Inside a sealed joint drive, a circuit board shares one round room with greased gears. This part holds the board under the motor's base and keeps the two apart. Datum: the drive's axis and the base's underside; x points into the board's half.

- Board: its upper face lies 17.1 mm below the base. Four M2.5 × 25 screws pass through it into the base, on a 37 mm radius at ±28° and ±82° from x. A tongue of the board, which holds the joint's angle sensor, reaches under the pinion to x = −2.6 mm.
- Gears: the widest wheel reaches x = −0.7 mm. The motor's pinion turns on the axis, 14.4 mm across, and must stay open to its wheel.
- Room: 56 mm radius.
- Base: over the board's half and a little past x = 0, its underside has a pocket 3.5 mm deep, from 11 to 34 mm radius.
- Motor leads come down through the base on a 30 mm radius, at 38° to 66° either side of x, and must reach the board.
- It must keep grease off the board's upper face and leads off the gears, and must not conduct.
- 40 a year.

Spacers, a wall and a guard round the pinion are all needed in the same 17.1 mm of height, so I make them one piece. Printed in PA12 powder it insulates, needs no mould, and can have thin walls and tall posts together.

Four posts, 6 mm across with 2.9 mm holes, set the board's distance. The 25 mm screws pass through board and post and reach 6.3 mm further: through all 5.5 mm of the base there, and 0.8 mm out of it, which leaves 1.7 mm to the rotor's magnets.

The wall is 1.2 mm thick and 106 mm long, nearly the full width of the room. Its face at x = 1.4 mm stays 2 mm clear of the widest wheel. In the middle it bulges into a half ring of 10 mm inner radius. This clears the pinion by 2.8 mm and leaves it open toward its wheel.

The outer posts grow out of the wall. The two at ±28° are tied to the half ring by flat arms, 4 mm wide and 2 mm thick, which leave the leads' openings free.

If the wall stopped at the base's underside, the pocket would leave a gap 3.5 mm high and 23 mm long over it on each side of the half ring. So the wall rises 3.2 mm into the pocket from 12 to 33 mm either side of the axis, which leaves 0.3 mm above it and about 1 mm at each end.

Without a floor in the half ring, the board's tongue would lie bare under the pinion. The floor is 1 mm thick and ends flush with the tongue's edges. The motor is lowered into the drive with this part and the board already under its base, and the tongue then passes the widest wheel with only 0.3 mm to spare. A floor that reached 0.4 mm past the tongue would catch that wheel's teeth. The holes give this part 0.2 mm of play on its screws, so it is pushed away from the gears while they are tightened.

Once the drive is closed, the floor lies 3.1 mm below the pinion and the widest wheel, and 3 mm clear of the wheel that runs at its own height. The floor, the half ring, the wall and the posts all lie on the board, so I ask the board's designer to keep its upper face free of parts under them: out to 11.2 mm from the axis, to x = 2.6 mm along the wall, and 3 mm round the middle of each screw.

That stops most of what the gears throw, but not what creeps. The wall's ends stop 3 mm short of the room's wall, and the board's sides end 40.5 mm either side of the axis, with the room open beside them from below. Beyond one of those sides the base has another pocket, 3 mm deep, over the wall. Left and right drives have it at opposite ends, so a wall that filled it would not fit both. This part does not shut those ways, and so does not keep all grease off the board's upper face. I therefore ask the board's designer for a coat of polyurethane lacquer on that face, with its contacts masked, on which such grease can lie without touching the circuit.

The part in CadQuery (millimetres):

```python
"""Driver carrier. Holds the driver board under the motor base, whose underside lies at z = 51.5. Its wall keeps the leads from the gears, and with the floor keeps most thrown grease from the board."""

import math
import cadquery as cq

BASE_Z = 51.5
DRIVER_Z = 32.8
BOARD = 1.6
GUARD_X, GUARD_R, GUARD_L, GUARD_WALL = 1.4, 10, 106, 1.2
RISE_Y, RISE_L, RISE_H = 22.5, 21, 3.2  # the wall's rise into the base's pocket: its middle, length and height
FLOOR_T, FLOOR_END = 1, [(-2.6, -3.9), (GUARD_X, -9.5), (GUARD_X, 9.5), (-2.6, 3.9)]  # flush with the board's tongue, to pass the widest wheel


def polar(r, angle):
    return (r * math.cos(math.radians(angle)), r * math.sin(math.radians(angle)))


DRIVER_SCREWS = [polar(37, a) for a in (-82, -28, 28, 82)]


def level(z):
    return cq.Workplane("XY", origin=(0, 0, z))


low = DRIVER_Z + BOARD
height = BASE_Z - low

# the wall, with a half disc around the axis
wall_x = GUARD_X + GUARD_WALL
ring_r = GUARD_R + GUARD_WALL
ring_y = math.sqrt(ring_r**2 - wall_x**2)
piece = (
    level(low)
    .moveTo(GUARD_X, -GUARD_L / 2)
    .lineTo(wall_x, -GUARD_L / 2)
    .lineTo(wall_x, -ring_y)
    .threePointArc((ring_r, 0), (wall_x, ring_y))
    .lineTo(wall_x, GUARD_L / 2)
    .lineTo(GUARD_X, GUARD_L / 2)
    .close()
    .extrude(height)
)

# arms out to the two far screws
for x, y in DRIVER_SCREWS[1:3]:
    arm = (
        level(BASE_Z)
        .center(x / 2, y / 2)
        .slot2D(math.hypot(x, y) + 4, 4, math.degrees(math.atan2(y, x)))
        .extrude(-2)
    )
    piece = piece.union(arm)

piece = piece.union(level(low).pushPoints(DRIVER_SCREWS).circle(6 / 2).extrude(height))
piece = piece.cut(level(low + FLOOR_T).circle(GUARD_R).extrude(height - FLOOR_T))  # leaves a floor in the half ring
piece = piece.union(level(low).polyline(FLOOR_END).close().extrude(FLOOR_T))
piece = piece.union(
    level(BASE_Z)
    .pushPoints([(GUARD_X + GUARD_WALL / 2, y) for y in (-RISE_Y, RISE_Y)])
    .rect(GUARD_WALL, RISE_L)
    .extrude(RISE_H)
)
piece = piece.cut(level(low).pushPoints(DRIVER_SCREWS).circle(2.9 / 2).extrude(height))

result = piece
```
